On the furnace's roof lies a water-cooled coil, and two fans draw the cabinet's hot air up through it. This part carries the fans and closes the coil's top, so that all the air goes through them.

Take the coil's centre as the datum. Its frame is 1200 × 450 mm outside, with a flat rim 20 mm wide all round and M5 threads at (±590, ±215). The coil fills the frame, so nobody can reach underneath once this part is on.

Each fan has a square flange of 280 mm, an air passage of 256 mm and four holes for M5 at ±120 mm both ways. It weighs 2.4 kg. Both should draw evenly on the coil. A fan must come off from above without disturbing the rest.

The air is warm, at most 70 °C, and can be damp near the coil. We need 12 a year.

The fans weigh only 2 × 2.4 × 9.81 = 47 N together, and the coil's rim supports the part all round. A flat plate of 3 mm aluminium is enough. It is laser-cut and tapped, with no folds, and does not rust in damp air.

The plate covers the whole frame, 1200 × 450 mm, and so closes the rim. Four holes of 5.5 mm match the threads in its corners.

The coil's open length inside the rim is 1160 mm. I put the fans at ±290 mm, so that each stands over the middle of its half. The openings are 256 mm, the same as the fans' passages, and leave no step in the air's way.

Each fan has four M5 threads in the plate itself, because a nut below could not be held. In 3 mm they have almost four turns. A fan can then be changed from above while plate and coil stay in place.

The model, in CadQuery:

```python
"""Fan deck."""

import cadquery as cq


def grid(us, vs):
    return [(u, v) for u in us for v in vs]


def spread(count, pitch, middle=0):
    return [middle + (k - (count - 1) / 2) * pitch for k in range(count)]


CLEARANCE = {3: 3.4, 4: 4.5, 5: 5.5, 6: 6.6, 8: 9, 10: 11}
COOLER_W, COOLER_D, FAN_W, FAN_DECK_T = 1200, 450, 280, 3
FAN_X = spread(2, 580)
FAN_DECK_SCREWS = grid(spread(2, COOLER_W - 20), spread(2, COOLER_D - 20))
FAN_SPOTS = grid(spread(2, 240), spread(2, 240))


def make_fan_deck():
    return (
        cq.Workplane("XY")
        .rect(COOLER_W, COOLER_D)
        .extrude(FAN_DECK_T)
        .edges("|Z")
        .fillet(3)
        .faces(">Z")
        .workplane(origin=(0, 0, FAN_DECK_T))
        .pushPoints(grid(FAN_X, [0]))
        .hole(FAN_W - 24)
        .pushPoints([(x + u, v) for x in FAN_X for u, v in FAN_SPOTS])
        .hole(5)  # M5
        .pushPoints(FAN_DECK_SCREWS)
        .hole(CLEARANCE[5])
    )


result = make_fan_deck()
```
